- Turns a lead screw's pull into the swing of a gripper's two fingers.
- Datum: the screw's axis, z along it, with z = 0 at the height of the finger pivots.
- Screw: steel, M6 x 1.
- Two toothed steel sectors, module 1, 20°, pitch radius 23 mm and 13.6 mm wide, pivot at x = ±30.6. Their teeth are 0.1 mm thinner than half the pitch.
- It slides in a greased aluminium pocket, 17.3 mm along x and 22 mm along y, with 5 mm corner radii. The pocket's x sides are open over the middle 14 mm, where the sectors enter.
- Travel: 9.3 mm each way from z = 0. At the upper end it must stop against a flat cover at z = 19.
- Load: 581 N on each side's teeth, 1,162 N on the screw. Sometimes only one finger is loaded.
- 3,000 a year.

The nut slides on a steel screw, steel teeth and an aluminium pocket, so I make it of phosphor bronze. It is milled from bar and tapped, and a rack cutter mills straight racks on two sides.

The pitch lines lie at 30.6 - 23 = 7.6 mm from the axis, and the tooth tips at 8.6. The block is therefore 17.2 mm across the teeth and 21.9 mm the other way, 0.1 mm less than the pocket. Its four round corners guide it. With one finger loaded, the teeth push sideways with 581 x tan 20° = 211 N, and the corners keep that off the screw.

The length follows from the stop: 2 x (19 - 9.3) = 19.4 mm brings the end face onto the cover at full travel.

If one tooth takes all 581 N at its tip, its root sees about 102 MPa. Between tooth root and screw 3.3 mm of bronze remain. The nut's gaps are 0.1 mm wider than half the pitch and the sectors' teeth 0.1 mm thinner, so a backlash of 0.2 mm lets both sectors run freely.

The part in build123d (millimetres):

```python
"""Rack nut. Slides in the body by its four round corners, which take the side force of a single finger off the screw."""

import math
from build123d import *

PALM_Z = 85
CASE_R = 5
KNUCKLE_AT = (30.6, 66)
LINK_OPEN = 48.8
LINK_SHUT = 95.2
MODULE, WHEEL_TEETH, SECTOR_TEETH, BACKLASH = 1, 46, 7, 0.1
NUT_W, NUT_PLAY, SCREW_D = 22, 0.1, 6


def tan(angle):
    return math.tan(math.radians(angle))


WHEEL_R = MODULE * WHEEL_TEETH / 2
RACK_X = KNUCKLE_AT[0] - WHEEL_R
RACK_PITCH = math.pi * MODULE
NUT_FEED = -math.radians(WHEEL_R)  # mm for a degree of the knuckles
LINK_MID = (LINK_OPEN + LINK_SHUT) / 2
NUT_L = 2 * (PALM_Z - KNUCKLE_AT[1] - NUT_FEED * (LINK_OPEN - LINK_MID))  # at full opening it stops against the palm cover
DOWN = (Align.CENTER, Align.CENTER, Align.MAX)


def top_at(z):
    return Plane.XY.offset(z)


def drill(face, spots, d, depth):
    with Locations(face), Locations(*spots):
        Cylinder(d / 2, depth, align=DOWN, mode=Mode.SUBTRACT)


def nut_outline():
    with BuildSketch() as outline:
        RectangleRounded(2 * (RACK_X + MODULE), NUT_W - NUT_PLAY, CASE_R - NUT_PLAY / 2)
    return outline.sketch


gap = [(RACK_X + rise * MODULE, (RACK_PITCH / 2 + BACKLASH) / 2 + rise * MODULE * tan(20)) for rise in (1.2, -1.25)]
outline = nut_outline()
with BuildPart() as nut:
    extrude(outline, NUT_L / 2, both=True)
    with BuildSketch(Plane.XZ):
        with GridLocations(0, RACK_PITCH, 1, SECTOR_TEETH):
            Polygon(*gap, *((x, -z) for x, z in gap[::-1]), align=None)
        mirror(about=Plane.YZ)
    extrude(amount=NUT_W, both=True, mode=Mode.SUBTRACT)
    drill(top_at(NUT_L / 2), [(0, 0)], SCREW_D, NUT_L)

result = nut.part
```
